Background: the last piece of a small robot arm, to which users bolt grippers and torches, often changing them. 400 a year.

Requirements, measured back from the tool face:
- Tool side to ISO 9409-1-40-4-M6: pilot Ø50 h8, recess Ø25 H7, four M6 on Ø40, pin hole Ø6 H7 on the same circle.
- The reducer's output face lies 13 mm back. It has a pilot of Ø24 standing 2 mm forward and eight M4 threads, 8 mm deep, on Ø40. A cap closes its bore, flush with the pilot's end.
- A fixed ring surrounds the rear, and is slid on from the front after the flange; its lip seal, for a Ø56 shaft, lies between 8 and 13 mm back.
- Tool load 6 kg, centre of gravity 150 mm ahead and 100 mm aside; peak torque 39 N m about the axis.
- Spatter and water jets.

Threads that are used often and a surface under a seal both speak for steel. I turn the flange from tempered 42CrMo4 bar, drill and tap it, plunge-grind the collar under the seal, because the spiral that turning leaves would pump water past the lip, and blacken it.

The rear 7 mm is a collar of Ø56 on which the seal runs. The lip comes over the collar's front edge, tip first. A chamfer of 0.5 mm would leave Ø55 there and could fold the lip; a seal for this shaft asks for about Ø52 and a slope of 30° at most. So the collar's front 3.5 mm taper to Ø52. The taper reaches 1.5 mm under the seal, but ends 9.5 mm behind the tool face, a good 1 mm before the lip itself, which runs in the seal's rear half, about 11 mm back. Ahead of it the Ø49.97 pilot is 6 mm long. A Ø24 recess, 2.5 mm deep, centres the flange on the reducer.

Both screw patterns share the Ø40 circle, so I turn the eight M4 by 22.5° against the tool's M6. About 1 mm of metal stays between an M6 thread and the nearest counterbore. The M4 heads sink 7 mm, below the tool face, and clamp 6 mm of steel. At 39 N m each screw must hold 39 / 0.020 / 8 ≈ 245 N by friction, which is little for an M4. M6 threads through the full 13 mm would let a long tool screw bottom on the reducer, leave the tool loose and prise at the flange. So the full thread ends 10.5 mm deep, and only its Ø5 drill hole goes on to the rear; the flange is too thin for a blind hole with so long a thread. A screw that is too long now jams short of the reducer. It still leaves the tool loose, so a tool screw may enter by 10 mm at most, and the manual must say so. The through holes also let water reach the joint with the reducer, and from there the space behind the lip seal, so I bed the rear face in liquid gasket, thinly, so that steel still meets steel. It must be renewed whenever the flange comes off.

CAD program (build123d, mm):

```python
"""Tool flange. z = 0 is its rear face, bedded in liquid gasket on the reducer; the tool face lies at z = 13."""

import math
from functools import cache
from typing import NamedTuple
from build123d import *

HAND = 115  # wrist centre to flange face
LEAD_IN = 0.8
FIT = 0.015
FLAT_FACE = 26
FLAT_PILOT = 24
A6_SEAT = 76
TOOL_CIRCLE, TOOL_PILOT, TOOL_RECESS, TOOL_COLLAR = 40, 50, 25, 56  # ISO 9409-1-40-4-M6
NOTCH_FLOOR = 0.1
PITCH = {3: 0.5, 4: 0.7, 5: 0.8, 6: 1, 8: 1.25, 10: 1.5, 12: 1.5, 14: 1.5, 16: 2, 40: 1.5}
CLEARANCE = {3: 3.4, 4: 4.5, 5: 5.5, 6: 6.6, 8: 9, 10: 11}
HEAD = {3: (5.5, 2.5), 4: (7, 3), 5: (8.5, 4), 6: (10, 5), 8: (13, 6), 10: (16, 8)}  # ISO 4762: diameter, key
WAYS = {"+X": (1, 0, 0), "-X": (-1, 0, 0), "+Y": (0, 1, 0), "-Y": (0, -1, 0), "+Z": (0, 0, 1), "-Z": (0, 0, -1)}
CUT = Mode.SUBTRACT


def facing(way, x=0, y=0, z=0, turn=0):
    """The plane through a point that looks along an axis, turned about it."""
    normal = Vector(WAYS[way])
    across = Vector(0, 1, 0) if "X" in way else Vector(1, 0, 0)
    return Plane((x, y, z), across.rotate(Axis((0, 0, 0), normal), turn), normal)


def polar(r, angle):
    return r * math.cos(math.radians(angle)), r * math.sin(math.radians(angle))


def ring(d, count, start=0):
    return [polar(d / 2, start + k * 360 / count) for k in range(count)]


def outline(points, plane=Plane.XY):
    """A face from corners (u, v); a third number rounds the corner, or chamfers it if it is negative."""
    spots, runs = [Vector(p[0], p[1]) for p in points], []
    for k, (p, spot) in enumerate(zip(points, spots)):
        size = p[2] if len(p) > 2 else 0
        a, b = (spots[k - 1] - spot).normalized(), (spots[(k + 1) % len(spots)] - spot).normalized()
        half = math.radians(a.get_angle(b)) / 2
        back = size / math.tan(half) if size > 0 else -size
        crown = spot + (a + b).normalized() * (size / math.sin(half) - size) if size > 0 else None
        runs.append((spot + a * back, crown, spot + b * back))
    edges = []
    for (start, crown, end), following in zip(runs, runs[1:] + runs[:1]):
        if (end - start).length > 1e-6:
            edges.append(Edge.make_line(start, end) if crown is None else Edge.make_three_point_arc(start, crown, end))
        if (following[0] - end).length > 1e-6:
            edges.append(Edge.make_line(end, following[0]))
    return Face(Wire(edges)).moved(plane.location)


def spin(points, plane=Plane.XY, mode=Mode.ADD):
    """Revolves the half section (radius, height) about the plane's normal."""
    revolve(outline(points, Plane(plane.origin, plane.x_dir, -plane.y_dir)), Axis(plane.origin, plane.z_dir), mode=mode)


def two_circles(r1, r2, length, hollow=0, plane=Plane.XY):
    """Two circles along u, joined by tangents or by arcs of radius hollow."""
    if hollow:
        u = ((r1 + hollow) ** 2 - (r2 + hollow) ** 2 + length**2) / (2 * length)
        centre = Vector(u, math.sqrt((r1 + hollow) ** 2 - u * u))
        a, b = centre.normalized(), (centre - Vector(length, 0)).normalized()
    else:
        a = b = Vector((r1 - r2) / length, math.sqrt(1 - ((r1 - r2) / length) ** 2))
    p, q = a * r1, Vector(length, 0) + b * r2
    top = Edge.make_three_point_arc(p, centre - (a + b).normalized() * hollow, q) if hollow else Edge.make_line(p, q)
    ends = [Edge.make_three_point_arc(s, tip, (s.X, -s.Y)) for s, tip in ((q, (length + r2, 0)), (p, (-r1, 0)))]
    return Face(Wire([top, ends[0], top.mirror(Plane.XZ), ends[1]])).moved(plane.location)


class Holes(NamedTuple):
    """Like holes that go down from a seat. kind: drill, tap, ream, flat (flat floor), seat (a fit with a lead-in), face (stock above the seat), groove (in a face), undercut (in a bore), slot (a face from one spot to the other) or notch (a V along the seat's x)."""
    seat: Plane
    spots: list
    d: float
    depth: float
    kind: str = "drill"
    through: bool = False
    cored: float = 0  # diameter that is open before the cut; of a groove, its inner one
    above: float = 0  # metal that stands above the seat
    point: float = 0.36  # of the drill, as a share of its radius


def tapped_depth(holes):
    """How deep the tap drill goes."""
    return holes.depth + (0 if holes.through else 3 * PITCH[holes.d])


def machine(cuts):
    """Cuts the holes, seats and faces of a table from the piece being built."""
    tools = []
    for h in cuts.values():
        r, top = h.d / 2, 0 if h.kind == "undercut" else h.above + 0.5
        if h.kind == "notch":
            half = h.depth + top
            vee = Solid.extrude_taper(two_circles(half, half, h.d, plane=Plane(origin=(-r, 0, top))), (0, 0, NOTCH_FLOOR / 2 - half), 45)
            tools += [vee.moved(h.seat.location * Pos(*spot)) for spot in h.spots]
            continue
        if h.kind == "slot":
            (start, _), (end, _) = h.spots
            tools.append(Solid.extrude(two_circles(r, r, end - start, plane=Plane(origin=(start, 0, 0))), (0, 0, top)).moved(h.seat.location))
            continue
        if h.kind == "tap" and not h.through:
            core = r - PITCH[h.d] / 2
            shape = [(r, top), (r, -h.depth), (core, -h.depth), (core, -tapped_depth(h)), (0, -tapped_depth(h) - h.point * core)]
        elif h.kind == "seat":
            lead = min(LEAD_IN, h.d / 50)
            shape = [(r + lead, top), (r + lead, 0), (r, -lead), (r, -h.depth), (0, -h.depth)]
        else:
            point = h.point * r if h.kind in ("drill", "ream") and not h.through else 0
            shape = [(r, top), (r, -h.depth), (0, -h.depth - point)]
        section = [(h.cored / 2, top), *shape[:2], (h.cored / 2, -h.depth)] if h.kind == "groove" else [(0, top), *shape]
        tool = Solid.revolve(outline(section, Plane.XZ), 360, Axis.Z)
        tools += [tool.moved(h.seat.location * Pos(*spot)) for spot in h.spots]
    if tools:
        add(tools, mode=CUT)


def turned(section, cuts=None, groove=()):
    """groove: the diameter of its floor, and its two sides."""
    with BuildPart() as piece:
        spin(section)
        if groove:
            floor, low, high = groove
            spin([(floor / 2, low), (floor, low), (floor, high), (floor / 2, high)], mode=CUT)
        machine(cuts or {})
    return piece.part


def sunk(seat, spots, screw, depth, thick):
    """Counterbored clearance holes."""
    return {"screw seats": Holes(seat, spots, HEAD[screw][0] + 0.5, depth, "flat"), "screws": Holes(seat.offset(-depth), spots, CLEARANCE[screw], thick - depth, through=True)}


TOOL_THICK = HAND - A6_SEAT - FLAT_FACE
TOOL_THREAD = 10.5  # full thread; only its drill goes through, so that no tool screw reaches the reducer
LIP_LEAD = (2, 3.5)  # taper at the collar's front, over which the seal's lip comes: depth and length
TOOL_SECTION = [(4, 2.5), (FLAT_PILOT / 2, 2.5), (FLAT_PILOT / 2, 0, -0.3), (TOOL_COLLAR / 2, 0, -LEAD_IN), (TOOL_COLLAR / 2, TOOL_THICK - 6 - LIP_LEAD[1]), (TOOL_COLLAR / 2 - LIP_LEAD[0], TOOL_THICK - 6), (TOOL_PILOT / 2 - FIT, TOOL_THICK - 6), (TOOL_PILOT / 2 - FIT, TOOL_THICK, -0.5),
                (TOOL_RECESS / 2, TOOL_THICK, -0.5), (TOOL_RECESS / 2, TOOL_THICK - 6), (4, TOOL_THICK - 6)]
TOOL_FACE = facing("+Z", z=TOOL_THICK)
TOOL_CUTS = {**sunk(TOOL_FACE, ring(TOOL_CIRCLE, 8, 22.5), 4, 7, TOOL_THICK), "tool screws": Holes(TOOL_FACE, ring(TOOL_CIRCLE, 4, 45), 6, TOOL_THREAD, "tap"), "tool pin": Holes(TOOL_FACE, [(0, TOOL_CIRCLE / 2)], 6, 8, "ream")}


@cache
def make_tool_flange():
    return turned(TOOL_SECTION, TOOL_CUTS)


result = make_tool_flange()
```
